- Keeps loose electrical leads, and a fitter's fingers, off the top run of a toothed belt inside a robot's body. Some leads are clipped to it.
- Datum: distance inward from the side plate's inner face; height above the ground; length from the robot's middle.
- Side plate: 6 mm aluminium, free for fixing above the belt.
- Belt: 30 mm wide, 16 to 46 mm from the side plate; its top run lies at heights 277 to 283.
- Pulleys: centred 280 mm either side of the middle, flanges 75 mm in radius.
- Electronics tray: its edge is 65 mm from the side plate, at heights 244 to 247.
- Cable clips: self-adhesive feet 25 mm square, which need a flat, level top.
- Loads: hand pressure and the weight of leads. Dry, with some vibration. 40 a year.

Two sides of the belt need cover, the top and the face toward the electronics, since the side plate already closes the third. One strip of 2 mm 5052, laser cut and folded three times, is 600 mm long and so reaches 20 mm past the centre of each pulley. A strip over only the middle 360 mm would leave the last 100 mm of the top run open at each end, and there the belt runs onto a pulley and can draw fingers in.

A 28 mm lip lies on the side plate and takes two M5 screws, 280 mm apart. The shelf's underside is at height 298, 15 mm above the belt, so a slapping belt stays clear. The inner face hangs to height 242, well below the top run, and passes the belt's edge with 8 mm to spare. At the idle pulley this section runs on unchanged, 4 mm clear of the pulley, which ends 50 mm from the side plate.

The whole guard stands 56 mm out from the side plate, which leaves 9 mm to the electronics tray. The level shelf is wide enough for the clips' 25 mm feet between its bends.

At the driven pulley the motor's own belt runs from 54 mm off the side plate. So the inner face stops 195 mm from the middle, and from there the shelf is only 50 mm wide, with an edge turned down to height 290, 5 mm above the flanges. The lip there is only 10 mm high, and passes 5 mm under the motor's post, which is 22 mm thick and stands 212 mm from the middle at height 324.

Below that edge the side of the driven pulley stays open, and a finger can still reach in past the motor's belt. The belts may therefore turn only with the body closed, since the motor's own belt has no guard. The guard's ends reach 160 mm past its screws, and a firm hand may press them against a pulley, which does no harm while the belts stand still.

The ends lie under the motors of both sides. The guard must therefore be fitted after the motors' posts but before the motors and the electronics tray: it is lowered into the middle of the body and pushed out to the side plate under the posts. To change the belt, the electronics tray and both motors have to come out first.

CAD program (FreeCAD, mm):

```python
"""Belt guard. x runs along the robot from its middle toward the driven pulley, y is the height above the ground, and z points outward from the side plate's outer face: its inner face lies at z = -6."""

import FreeCAD as App
import Part
from FreeCAD import Vector
import math

SIDE_T = 6
THIN = 2
GUARD_L, GUARD_Z, GUARD_W, GUARD_DROP, GUARD_LIP = 600, 298, 56, 56, 28
GUARD_STEP, GUARD_SLOT = 195, 4  # where the narrow end begins, and the slot that parts its fold from the face's
GUARD_END_W, GUARD_END_DROP, GUARD_END_LIP = 50, 8, 10  # between the motor's belt, the pulley's flanges and the motor's post
GUARD_SCREWS = [(x, GUARD_Z + 18) for x in (-140, 140)]
CLEAR = {3: 3.4, 4: 4.5, 5: 5.5, 6: 6.6, 8: 9}
X = Vector(1, 0, 0)


def outline(corners, radii):
    """A closed face through the corners; the rounded ones are square."""
    edges = []
    at = corners[0]
    for i in range(1, len(corners)):
        p, r = corners[i], radii[i]
        if r:
            back = (corners[i - 1] - p).normalize()
            ahead = (corners[(i + 1) % len(corners)] - p).normalize()
            start, end = p + back * r, p + ahead * r
            middle = p + (back + ahead) * (r * (1 - math.sqrt(0.5)))
            edges.append(Part.LineSegment(at, start).toShape())
            edges.append(Part.Arc(start, middle, end).toShape())
            at = end
        else:
            edges.append(Part.LineSegment(at, p).toShape())
            at = p
    edges.append(Part.LineSegment(at, corners[0]).toShape())
    return Part.Face(Part.Wire(edges))


def strip(x, points, t, r):
    """The section of a bent sheet: its metal lies t to the left of the line, and r is the inside radius."""
    line = [Vector(x, y, z) for y, z in points]
    ways = [(b - a).normalize() for a, b in zip(line, line[1:])]
    lefts = [X.cross(way) for way in ways]
    far = [p + (a + b) * (t / (1 + a.dot(b))) for p, a, b in zip(line, lefts[:1] + lefts, lefts + lefts[-1:])]
    line_r, far_r = [0] * len(line), [0] * len(line)
    for k in range(1, len(line) - 1):
        if ways[k - 1].cross(ways[k]).x * t > 0:
            line_r[k], far_r[k] = r + abs(t), r
        else:
            line_r[k], far_r[k] = r, r + abs(t)
    return outline(line + far[::-1], line_r + far_r[::-1])


# the narrow end, over the driven pulley
end = strip(GUARD_STEP, [
    (GUARD_Z + GUARD_END_LIP, -SIDE_T),
    (GUARD_Z, -SIDE_T),
    (GUARD_Z, -SIDE_T - GUARD_END_W + THIN),
    (GUARD_Z - GUARD_END_DROP, -SIDE_T - GUARD_END_W + THIN),
], THIN, THIN).extrude(Vector(GUARD_L / 2 - GUARD_STEP, 0, 0))
slot = Part.makeBox(GUARD_SLOT, GUARD_W, GUARD_W,
                    Vector(GUARD_STEP, GUARD_Z - GUARD_W / 2, -SIDE_T - GUARD_END_W + 3 * THIN - GUARD_W))
end = end.cut(slot)

guard = strip(-GUARD_L / 2, [
    (GUARD_Z + GUARD_LIP, -SIDE_T),
    (GUARD_Z, -SIDE_T),
    (GUARD_Z, -SIDE_T - GUARD_W + THIN),
    (GUARD_Z - GUARD_DROP, -SIDE_T - GUARD_W + THIN),
], THIN, THIN).extrude(Vector(GUARD_L / 2 + GUARD_STEP, 0, 0))
guard = guard.fuse(end).removeSplitter()

for x, y in GUARD_SCREWS:
    guard = guard.cut(Part.makeCylinder(CLEAR[5] / 2, THIN, Vector(x, y, -SIDE_T), Vector(0, 0, -1)))

result = guard
Part.show(result)
```
